On a shoulder-support frame, the load of both arms tips the upper frame towards the wearer's back. This part spreads that push.

Datum: centre of the crossbar's front face; x sideways, z up, y forward.
- It bolts through a spacer, 34 wide, 32 high and 17.1 thick, to M4 threads in the crossbar at x ±10, z ±9.
- Two uprights stand at x ±76, with their front faces at y 12.9.
- A lumbar pad, with its front at y 11.5, reaches up to z −39. The upper frame can come down 15 mm, lean 20 degrees and, when upright, twist 35 degrees either way about a rod at y −19, and must pass over it.
- A 5 mm back pad covers the front, held by hook and loop. It reaches from z −31 to at least 73, with a tongue up to 138 at the middle, and x ±122 at the sides.

The push is up to 300 N. In a twist it may all land 100 mm to one side. Annual need: 200.

A flat plate is enough. At y 15.4 its rear face clears the uprights by 2.5 mm and the lumbar pad by 3.9 mm, so it can slide down and lean over the pad without catching. A twist is another matter, for it swings one side of the plate back. With its lower edge at z −28, the plate would hang at −28 − 15 = −43 at the lowest setting, 4 mm below the pad's top, and run into it. So the edge is at z −21, which comes down to −36 and passes 3 mm above the pad. The back pad's own edge, at z −31, would still hang 7 mm too low there. I ask its designer to raise it 8 mm, to z −23: it then passes 1 mm above the lumbar pad, and still reaches 2 mm below the plate.

I give it a central field 88 mm high and two wings that reach x ±114, so the push is spread across the back and every edge stays behind the back pad. The wings are not the weakest place. With all 300 N at x 100, the section at x 50 is 43 mm high and 4.76 thick: 300 × 50 / 162 mm³ = about 93 MPa. 6061-T6 yields near 240.

The spacer's edge, at x 17, is weaker, and it sets the thickness. 300 × 83 = 24,900 N mm must pass into a spacer 32 high. A 3.04 sheet would fail there: 24,900 / 49 mm³ = about 505 MPa, and still about 270 if 60 mm of the plate's height shared it. So the plate is 4.76 thick, which gives 24,900 / 121 mm³ = about 206 MPa, 14% under the yield. I ask the spacer's designer to make the spacer 1.7 mm thinner, 15.4, so that the front face and the screws stay where they are.

The four M4 holes are countersunk from the front. The sinks are 2.2 mm deep, which leaves 2.5 mm of the plate under them, and the screw heads lie flush under the pad.

It is laser-cut with 8 mm corners, 4 mm at the wing tips, then drilled and countersunk in a jig.

CAD program (CadQuery, mm):

```python
"""Back plate. It spreads the arms' moment over the back, and carries the back pad. Both pass over the lumbar pad as the trunk leans, and the plate also as it twists; for that, the back pad's lower edge must first go up 8.
The front face is on z = 0 and z points to the rear; y is up, and the crossbar's centre is at y = 141."""

import cadquery as cq

THIN_PLATE = 4.76  # 3/16 in; the bending is worst at the spacer's edge
CLEAR = {3: 3.4, 4: 4.5, 5: 5.5, 6: 6.6, 10: 10.5}  # ISO 273 clearance holes
SINK = {3: 6.72, 4: 8.96, 6: 13.44}  # ISO 10642 heads
CROSSBAR_Z = 141
BACK_SCREWS = [(x, y) for x in (-10, 10) for y in (-9, 9)]
CHEST_Z = 165


def both_sides(half):
    """A symmetric outline from its right half."""
    return [*half, *((-x, y) for x, y in reversed(half))]


def back_plate_blank():
    """Its lower edge stays above the lumbar pad in a twist, even with the upper frame at its lowest."""
    return (
        cq.Workplane("XY")
        .polyline(both_sides([(67, 120), (114, 143), (114, CHEST_Z - 2), (50, CHEST_Z - 2), (50, 195), (30, 208)]))
        .close()
        .extrude(THIN_PLATE)
        .edges("|Z exc (<X or >X)")
        .fillet(8)
        .edges("|Z and (<X or >X)")
        .fillet(4)
    )


plate = (
    back_plate_blank()
    .faces("<Z")
    .workplane(origin=(0, CROSSBAR_Z, 0))
    .pushPoints(BACK_SCREWS)
    .cskHole(CLEAR[4], SINK[4], 90)
)

result = plate
```
